A slide's table is driven by this screw, with 157 N of thrust, 630 N in a stall and 0.5 N m from the motor. The load must not run back when power is off, and a 1.8 degree step should move it 0.02 mm or less. Take the face of the first bearing's inner ring as zero. Toward the motor come two bearings of 6 mm bore, 12 mm together, a 1 mm washer, a 5 mm long nut that clamps them, and a coupling with a 5 mm bore gripping from 27.7 to 34.7 mm.

On the other side the shaft first passes a 9.2 mm hole, which runs from 0.5 to 2 mm. The drive nut then works between 2 and 95 mm, in a channel closed at 95 mm that gives the screw no support. The inner rings are 9.6 mm across. Rooms are dry and clean; 300 a year.

Holding without power asks for a shallow thread. A trapezoidal 10 × 2 mm thread has a lead angle of atan(2/(π × 9)) = 4.0 degrees, below the 5.9 degrees of friction at a coefficient of 0.1, and gives 0.01 mm a step.

It is turned from 303 stainless, which cuts cleanly and won't rust under thin grease. The thread is cut first, on the full bar, and the journal is then turned true to it. The thread is 88 mm long and ends in a run-out of 7.2 mm diameter. With the far end free over 95 mm, that section would buckle at about 7 kN, so no second bearing is needed.

An 8.5 mm shoulder bears on the inner ring and clears the 9.2 mm hole. The thread's groove ends within the run-out, one turn short of the shoulder's free face; run on for that turn, 2 mm, it would nick the face up to 0.43 mm deep. The 5.99 mm journal carries the bearings and, beyond them, an M6 × 0.75 thread for the clamping nut. The 5 mm stub sees 16 × 500/(π × 5³) = 20 MPa. The tip stops 1.65 mm short of the channel's end.

The model, in build123d:

```python
"""Lead screw, with its free tip at z = 0 and the motor's end up; the first inner ring's face, the brief's zero, is at z = 93.3."""

from math import radians, tan
from build123d import *

LEAD_IN = 0.3  # chamfer at the stub's end
LENGTH = 101.6
END_Y = LENGTH / 2
BOSS_L = 2.5
BEARING_BORE = 6
BEARING_W = 6
BLOCK_LIP = 2
JOURNAL_D, INNER_RING_LAND_D = BEARING_BORE - 0.01, 8.5  # g6
BOSS_Y = END_Y - BOSS_L
BEARING_YS = [BOSS_Y + BLOCK_LIP + k * BEARING_W for k in range(2)]
SCREW_D, LEAD, ROOT_D, ROOT_W, FLANK_ANGLE = 10, 2, 7.5, 0.6, 15  # Tr 10 x 2, right-handed
SCREW_Y, SCREW_L, THREAD_L = -43, 128, 88
RUNOUT_D, RUNOUT_L = 7.2, 4
OVERRUN = 0.2  # of a thread's groove, past the crest
JOURNAL_AT = BEARING_YS[0] - SCREW_Y
STUB_D, STUB_L = 5, 11


def half_section(*points):
    """The (radius, z) section of a round piece."""
    with BuildSketch(Plane.XZ) as section:
        Polygon(*points, align=None)
    return section.sketch


def thread_turn(r0, width0, r1, width1):
    """One turn of a trapezoidal groove, which starts on +x at z = 0."""
    section = half_section((r0, -width0 / 2), (r1, -width1 / 2), (r1, width1 / 2), (r0, width0 / 2))
    with BuildPart() as turn:
        with BuildLine() as path:
            Helix(LEAD, LEAD, r0)
        sweep(section, path.line, is_frenet=True)
    return turn.part


def groove_width(r):
    """The width of the lead screw's groove at radius r."""
    return ROOT_W + (2 * r - ROOT_D) * tan(radians(FLANK_ANGLE))


THREAD_CHAMFER = (SCREW_D - RUNOUT_D) / 2
STUB_AT = SCREW_L - STUB_L
SCREW_PROFILE = [
    (RUNOUT_D / 2, 0), (SCREW_D / 2, THREAD_CHAMFER), (SCREW_D / 2, THREAD_L),
    (RUNOUT_D / 2, THREAD_L + THREAD_CHAMFER), (RUNOUT_D / 2, THREAD_L + RUNOUT_L),
    (INNER_RING_LAND_D / 2, THREAD_L + RUNOUT_L), (INNER_RING_LAND_D / 2, JOURNAL_AT),
    (JOURNAL_D / 2, JOURNAL_AT), (JOURNAL_D / 2, STUB_AT - (JOURNAL_D - STUB_D) / 2),
    (STUB_D / 2, STUB_AT), (STUB_D / 2, SCREW_L - LEAD_IN), (STUB_D / 2 - LEAD_IN, SCREW_L)]

blank = half_section((0, 0), *SCREW_PROFILE, (0, SCREW_L))
outside = SCREW_D / 2 + OVERRUN
groove = thread_turn(ROOT_D / 2, ROOT_W, outside, groove_width(outside))
with BuildPart() as screw:
    revolve(blank, Axis.Z)
    with Locations(*[(0, 0, k * LEAD) for k in range(-1, THREAD_L // LEAD + 1)]):  # ends in the run-out, clear of the shoulder
        add(groove, mode=Mode.SUBTRACT)

result = screw.part
```
